A toy rover carries a dish aerial for show on its deck; this piece holds it up. Datum: the deck's seat on the stand's axis; x outward to the left, z up, in mm.

- Foot: a six-sided hole in the deck, 3.24 across flats at its mouth and 5.3 deep, in a collar 5.3 across. It narrows downward by 0.6 degrees a side.
- Dish: 17 across and 4.1 deep, with a rim 0.9 thick. On its back is a boss 4.1 across, with a six-sided hole 2.02 across flats and 1.9 deep.
- The boss's face sits at x 0, z 17.4. The dish looks outward, 8 degrees upward.
- The child presses both joints together, and the dish must not droop or turn by itself.
- There is no load but the dish's own weight and a child's fingers.
- White; 100,000 a year.

Only fingers load this piece, so its joints are plain press pegs. It is moulded in acetal, because ABS is too weak for it, as the sum for the foot's peg below shows. Acetal is slippery, but the dish weighs under half a gram, so the squeeze on its peg still holds it. The foot is a 3.28 mm peg, 2.9 mm long, under a 5 mm shoulder. The dish's peg is 2.08 mm across and 1.8 mm long, just short of the hole's 1.9 mm, so that the boss seats on its face.

A 4 mm stem carries a round table, 11.4 mm across, at z 7.9. The dish's lower rim comes down to 17.4 + (4.1 − 0.9) × sin 8° − 8.5 × cos 8° = 9.4 mm, so it clears the table by about 1.5 mm.

From the table a bracket 3.6 mm thick rises behind the dish. It is broad at the foot, where a push on the dish bends it most, and its front face leans back by the 8 degrees that the dish needs. Stem, table and bracket are symmetrical about one plane, where the mould parts.

A push on the dish bends the stem more still, so the stem is 4 mm thick and the material acetal. ABS yields at about 40 MPa, so a 3 mm stem of it would bend for good under 40 × (π × 3³ / 32) / (17.4 − 1.4) = 6.6 N at the dish's middle, and a child's finger easily gives 10 N. Acetal yields at about 60 MPa, so the 4 mm stem bears 60 × 6.28 / 16 = 24 N, and the foot's peg 60 × 3.46 / 17.4 = 12 N even without help from its shoulder. In ABS the peg alone would bear only 40 × 3.46 / 17.4 = 8 N, so a thicker stem is not enough.

The model, in build123d:

```python
"""Dish stand, of acetal: in ABS its foot would yield under a child's finger."""

from functools import cache
from math import cos, radians, sin, tan
from build123d import *

CRUSH = 0.08  # a press peg over its nominal size; over the flats that is 0.04 at the mouth of the deck's hole, and 0.06 in the dish's
LEAD = 0.3  # lead-in chamfer
PEG = 2.0
POST_PEG = 3.2
POST_COLLAR = 5.2
POST_FOOT = 2.9
DISH_TILT = 8
DISH_SEAT = (0, 17.4)


def front(y, at=(0, 0)):
    """Seen from the front: (x, z). Its normal points forward."""
    return Plane((at[0], y, at[1]), x_dir=(1, 0, 0), z_dir=(0, -1, 0))


def outline(plane, points, r=0):
    with BuildSketch(plane) as sketch:
        Polygon(*points, align=None)
        if r:
            fillet(sketch.vertices(), r)
    return sketch.sketch


def spun(plane, profile):
    """A profile of (radius, height) revolved about the plane's normal."""
    with BuildPart() as solid:
        revolve(outline(Plane(plane.origin, x_dir=plane.x_dir, z_dir=-plane.y_dir), profile), Axis(plane.origin, plane.z_dir))
    return solid.part


def peg(plane, d, long):
    """A round peg with a lead-in; a negative length stands against the plane's normal."""
    way = 1 if long > 0 else -1
    return spun(plane, [(0, 0), (d / 2, 0), (d / 2, long - way * LEAD), (d / 2 - LEAD, long), (0, long)])


def post_foot():
    r = (POST_PEG + CRUSH) / 2
    return [(0, -POST_FOOT), (r - LEAD, -POST_FOOT), (r, LEAD - POST_FOOT), (r, 0), (POST_COLLAR / 2 - 0.1, 0.02), (POST_COLLAR / 2 - 0.1, 1.3)]


DISH_PLANE = Plane((DISH_SEAT[0], 0, DISH_SEAT[1]), x_dir=(0, 1, 0), z_dir=(cos(radians(DISH_TILT)), 0, sin(radians(DISH_TILT))))


@cache
def make_dish_stand():
    table, lean = 7.9, tan(radians(DISH_TILT))
    with BuildPart() as stand:
        # Foot, stem and table; the stem is 4 thick, to bear a push on the dish
        add(spun(Plane.XY, [*post_foot(), (2, 1.4), (2, table - 1.5), (5.7, table - 1.35), (5.7, table - 0.15), (0, table)]))
        # Bracket behind the dish, and its peg
        x, z = DISH_SEAT
        extrude(outline(front(0), [(-4.6, table - 0.5), (3.6, table - 0.5), (3.4, table + 0.9), (x + 5 * lean, z - 5), (x - 2 * lean, z + 2), (x - 2.2, z + 1.8), (-2.4, z - 4.6), (-4.4, z - 5.8)]), 1.8, both=True)
        add(peg(DISH_PLANE, PEG + CRUSH, 1.8))
    return stand.part


result = make_dish_stand()
```
